Design the cam that presses a microswitch at one end of a valve's quarter turn.

- Two identical cams share a shaft of 9.95 mm, one for open and one for shut, the lower one turned over. Distances along the shaft are from the plane midway between them.
- Each sits on a fixed hub with 72 outer splines, 8.4 mm in radius and 0.5 deep, at 5.65 to 7.65 mm.
- A coil spring, 12.4 mm outside and 7.3 long as fitted, pushes the cams apart onto their hubs. To reset a cam, a fitter pushes it toward the other by hand and turns it.
- The switch's roller is 3.2 mm wide, centred at 5.15 mm. Its near side is 10.4 mm from the axis when free and must be pushed out to 13.
- The lever's arm leaves 14.3 mm of radius free.
- Each end of travel can be trimmed by 5 degrees, and the switch must stay pressed there.
- Dry inside the box; 50,000 cycles; 6,000 cams a year.

One moulding has to serve both ends of travel, so the lobe is symmetrical and works either way up. Polycarbonate shrinks little in the mould, which suits splines only 0.5 mm deep.

The 10 mm base radius clears the free roller by 0.4 mm. The lobe stays at 13 mm for 26 degrees, and the roller stops near its leading edge. With the stop trimmed 5 degrees further, the switch stays pressed; with it trimmed short, the cam is set a step on. The ramps take only 20 degrees each, to keep the trip point close to the end of travel.

The splined socket is 2 mm deep and 0.1 mm larger in radius than the hub. Beyond it, a bore of about 10.2 mm guides the cam on the shaft.

A sleeve of 13 mm bore on the other face centres the spring. It is 2.4 mm long, so the two cams can close by 7.3 - 2 x 2.4 = 2.5 mm. That frees the 2 mm splines with 0.5 mm to spare, and then the sleeves meet.

The model, in build123d:

```python
"""Switch cam. Pushed off its hub's splines against the spring, it turns to a new setting.

z = 0 is the face that the spring pushes on, 3.65 mm from the plane midway between the cams; +z points to the cam's own hub.
"""

import math
from build123d import *

DOWN = (0, 0, -1)
SIDES = (1, -1)


def polar(r, angle):
    return r * math.cos(math.radians(angle)), r * math.sin(math.radians(angle))


def slope(angle):
    return math.tan(math.radians(angle))


BOX_SHAFT_D = 10
CAM_R = 10
CAM_LOBE_R = 13
CAM_DWELL = 26
CAM_RAMP = 20
CAM_T = 4
CAM_GAP = 7.3
CAM_LIFT = 2.5
CAM_SLEEVE = (13, 16)
SPLINES = 72
SPLINE_R = 8.4
SPLINE_DEPTH = 0.5
SPLINE_L = 2


def outline(points):
    """A face through the points (u, v) or (u, v, corner radius)."""
    clockwise = sum(a[0] * b[1] - b[0] * a[1] for a, b in zip(points, points[1:] + points[:1])) < 0
    with BuildSketch() as sketch:
        with BuildLine():
            Polyline(*[p[:2] for p in (points[::-1] if clockwise else points)], close=True)
        make_face()
        for u, v, radius in (p for p in points if len(p) == 3):
            fillet(sketch.vertices().sort_by_distance((u, v, 0))[0], radius)
    return sketch.face()


def spun(profile, plane=Plane.XZ):
    """A profile (radius, height) revolved about the plane's second axis."""
    return Solid.revolve(plane * outline(profile), 360, Axis(plane.origin, plane.y_dir))


def post(d, z0, z1, draft=0):
    """A round boss or core of diameter d at z0, which widens by its draft toward z1."""
    return spun([(0, z0), (d / 2, z0), (d / 2 + abs(z1 - z0) * slope(draft), z1), (0, z1)])


def splines(r):
    return outline([polar(r - SPLINE_DEPTH * (k % 2), 180 * k / SPLINES) for k in range(2 * SPLINES)])


sleeve = (CAM_LIFT - CAM_GAP) / 2
with BuildPart() as cam:
    with BuildSketch():
        with BuildLine():
            dwell = CenterArc((0, 0), CAM_LOBE_R, -CAM_DWELL / 2, CAM_DWELL)
            Polyline(dwell @ 1, *[polar(CAM_R - 0.1, s * (CAM_DWELL / 2 + CAM_RAMP)) for s in SIDES], dwell @ 0)
        make_face()
        Circle(CAM_R)
    extrude(amount=CAM_T, taper=1)
    add(post(CAM_SLEEVE[1], sleeve, 0, 1) - post(CAM_SLEEVE[0], 0, sleeve, 1))
    add(post(BOX_SHAFT_D + 0.1, CAM_T, 0, 1), mode=Mode.SUBTRACT)
    extrude(Pos(Z=CAM_T) * splines(SPLINE_R + 0.1), SPLINE_L, dir=DOWN, mode=Mode.SUBTRACT)

result = cam.part
```
